Please design the seal between a motor's rear housing and its encoder cover. It has to keep out coolant splash and oil mist, to IP65.

Both faces are flat, and hard stops hold them 1.2 mm apart. Measured from the motor's axis, the faces are 60 mm square. Each corner is cut away beyond 19.5 mm in both directions, with an inside radius of 5.25 mm. A round lip 53.7 mm across stands up inside the joint, and the cover's bore is 54 mm. Four M2.5 screws pass at (15, 25.5) and its quarter turns. The housing also has notches near (-16.2, 26.8) and its quarter turns, which leave a sealing land only 1.1 mm wide beside the bore.

The joint runs near 100 °C. It is opened when a lead is replaced. 50,000 motors a year take one each.

With the gap fixed at 1.2 mm, the sheet's thickness alone sets the squeeze. A 1.5 mm sheet is pressed by 0.3 mm, a fifth, whatever the screws' torque. Nitrile rubber of 50 Shore A resists the oil and is soft enough to fill the joint between plastic and casting. Near 100 °C it is close to its limit, so a heat run must confirm it.

The gasket is flat and nowhere narrower than 1.2 mm, so a steel-rule die cuts it from sheet. No mould is needed.

It starts at the edge of the cover's bore, so that the narrow land beside the notches is sealed over its full width, and runs out to the outline. The 54 mm bore clears the lip by 0.15 mm a side, and the lip centres it during assembly. Holes of 2.7 mm pass the screws and leave 1.2 mm of rubber toward the bore.

The model, in OpenSCAD:

```openscad
// Cover gasket.

$fn = 192;

SQUARE = 60;
FLAT_W = 39;  // between the corner reliefs
CORNER_R = 5.25;  // inside the corner reliefs
EDGE_R = 1.2;
GASKET_T = 1.5;  // 50 Shore A, squeezed by a fifth
MOULD_PLAY = 0.2;
COVER_BORE = 54;
COVER_THREAD = 2.5;
COVER_SCREW_XY = [15, 25.5];

// A point and its three turns about the axis.
function pinwheel(p) = [[p.x, p.y], [-p.y, p.x], [-p.x, -p.y], [p.y, -p.x]];

COVER_HOLES = pinwheel(COVER_SCREW_XY);

// The square with its four corner reliefs, which clear the heads of M5 mounting screws.
module body_outline() {
    offset(r = EDGE_R) offset(delta = -EDGE_R)
        difference() {
            square(SQUARE, center = true);
            for (x = [-1, 1], y = [-1, 1])
                translate([x, y] * SQUARE / 2)
                    offset(r = CORNER_R)
                        square(SQUARE - FLAT_W - 2 * CORNER_R, center = true);
        }
}

module gasket() {
    linear_extrude(GASKET_T)
        difference() {
            body_outline();
            circle(COVER_BORE / 2);
            for (p = COVER_HOLES)
                translate(p) circle(COVER_THREAD / 2 + MOULD_PLAY / 2);
        }
}

gasket();
```
